- Closes the rear of a vacuum furnace's inner vessel, inside a water jacket.
- Welds to the end of a shell 1834 outside, 12 thick. That end is the datum.
- The jacket's outer head surrounds it. Inside, that head has a radius of 934, a straight of 20, a knuckle of 154 and a crown of 1849. Water needs at least 12 mm all over between the two.
- A gas pipe 324 outside passes through, parallel to the axis and 180 to one side of it.
- Vacuum inside, water at up to 4 bar outside: 5 bar inward.
- Wall kept cool by the water.
- 12 a year.

The load presses on the convex side, so buckling of the crown decides the wall. A usual allowance for a dished crown is 0.0625 E (t/R)². With R 1832 and 12 mm that gives 0.0625 × 207,000 × (12/1832)² = 0.56 MPa, above the 0.5 needed. At 10 mm it drops to 0.39, so 12 it is, which also matches the shell at the weld.

That sum is for a whole crown, and the gas pipe's hole weakens it. 5 bar needs 11.4 mm of wall, and the usual rule for outside pressure asks for half of the metal lost at a hole to be put back: 0.5 × 324 × 11.4 = 1850 mm². The spare 0.6 mm of wall gives only 190, so the wall alone would fall about 1650 mm² short. A P355 ring round the hole, 12 thick, 364 inside and 510 outside, adds 2 × 73 × 12 = 1750 mm², which brings the sum to 1940. The ring is dished to the crown and welded on the vacuum side, as on the water side it would leave only 5 mm of water. The pipe is welded to the head itself, in the 20 mm left bare inside the ring, so that jacket water can't get behind the ring. Both edges of the ring are welded to the head, and a 3 mm hole through it lets out trapped air.

I follow the outer head's shape: crown 1832, knuckle 137 and a 20 mm straight, all about the same centres. That keeps an even 17 mm of water everywhere, and the head stands 347 high. The material is P355 vessel steel.

Twelve heads a year don't pay for press dies, so each is spun from a round blank. Spinning thins the plate, so the blank starts thicker, and 12 mm is the least wall allowed after forming. The pipe's hole is bored afterwards to 324.1, which leaves a close fit for welding.

CAD program (build123d, mm):

```python
"""Rear inner head."""

import math
from build123d import *

FIT = 0.05  # fit-up gap of a welded seam
BORE_R = 905
SHELL_T = 12
JACKET_R = 940
JACKET_RISE = JACKET_R - BORE_R - SHELL_T
HEAD_CROWN, HEAD_KNUCKLE, HEAD_SKIRT = 1855, 160, 20
DUCT_D = 324
GAS_OUT_Y = 180
RING_IN, RING_OUT, RING_T, RING_VENT = 364, 510, 12, 3  # the ring welded on round the gas pipe's hole
X, Y, Z = Vector(1, 0, 0), Vector(0, 1, 0), Vector(0, 0, 1)
ADD, CUT, KEEP = Mode.ADD, Mode.SUBTRACT, Mode.INTERSECT


def sin(degrees):
    return math.sin(math.radians(degrees))


def cos(degrees):
    return math.cos(math.radians(degrees))


def polar(r, degrees):
    return r * cos(degrees), r * sin(degrees)


def at(x, y, z, way=Z, across=None):
    """A place whose z points along way."""
    return Location(Plane((x, y, z), x_dir=across or (Y if abs(way.X) > 1e-6 else X), z_dir=way))


def outline(points):
    """A sketch through (u, v) or (u, v, corner radius)."""
    with BuildSketch() as sketch:
        Polygon(*[p[:2] for p in points], align=None)
        for u, v, radius in (p for p in points if len(p) == 3 and p[2]):
            fillet(sketch.vertices().sort_by_distance((u, v, 0))[0], radius)
    return sketch.sketch


def turned(profile, on=Pos(), mode=ADD, arc=360):
    """Revolves an (r, z) outline or sketch about the place's z."""
    revolve(on * Plane.XZ.location * (outline(profile) if isinstance(profile, list) else profile), Axis.Z.located(on), arc, mode=mode)


def rod(d, z0, z1, places=Pos(), mode=ADD):
    with Locations(*[place * Pos(0, 0, (z0 + z1) / 2) for place in (places if isinstance(places, list) else [places])]):
        Cylinder(d / 2, abs(z1 - z0), mode=mode)


def drill(d, z0, z1, places=Pos()):
    rod(d, z0, z1, places, CUT)


def dished(r, t, crown, knuckle, skirt, jacketed=False):
    """A torispherical head that stands on z = 0, by its outside sizes."""
    lean = math.degrees(math.acos((r - knuckle) / (crown - knuckle)))
    bend, centre = Vector(r - knuckle, skirt), Pos(0, 0, skirt - (crown - knuckle) * sin(lean))
    with Locations(centre * at(0, 0, 0, X, -Z)):
        Sphere(crown)
        Sphere(crown - t, mode=CUT)
    turned([(0, crown / 2), polar(crown / 2, lean), polar(2 * crown, lean), (0, 2 * crown)], centre, KEEP)
    chords = lambda radius: [bend + Vector(*polar(radius, lean * k / 10)) for k in range(11)]  # draws the knuckle in ten chords, up to 0.2 off the arc; the real one is round
    with BuildSketch() as section:
        with BuildLine():
            outside = Polyline(*chords(knuckle)) if jacketed else CenterArc(bend, knuckle, 0, lean)
            Polyline((r, skirt), (r, 0), (r - t, 0), *chords(knuckle - t), outside @ 1)
        make_face()
    turned(section.sketch)


def hole_ring():
    """It makes up for the metal lost at the gas pipe's hole. It is drawn half into the wall, so that head and ring join in one solid."""
    centre = Pos(0, 0, HEAD_SKIRT - math.sqrt((HEAD_CROWN - HEAD_KNUCKLE) ** 2 - (JACKET_R - HEAD_KNUCKLE) ** 2))
    inside = HEAD_CROWN - JACKET_RISE - SHELL_T  # the crown's vacuum side
    with BuildPart() as ring:
        rod(RING_OUT, 200, 400, Pos(GAS_OUT_Y, 0, 0))
        drill(RING_IN, 200, 400, Pos(GAS_OUT_Y, 0, 0))
        drill(RING_VENT, 200, 400, Pos(GAS_OUT_Y - (RING_IN + RING_OUT) / 4, 0, 0))  # lets out trapped air; the head's wall closes its far end
        with Locations(centre * at(0, 0, 0, X, -Z)):
            Sphere(inside + SHELL_T / 2, mode=KEEP)
            Sphere(inside - RING_T, mode=CUT)
    return ring.part


with BuildPart() as piece:
    dished(BORE_R + SHELL_T, SHELL_T, HEAD_CROWN - JACKET_RISE, HEAD_KNUCKLE - JACKET_RISE, HEAD_SKIRT, jacketed=True)
    add(hole_ring())
    drill(DUCT_D + 2 * FIT, 0, 400, Pos(GAS_OUT_Y, 0, 0))

result = piece.part
```
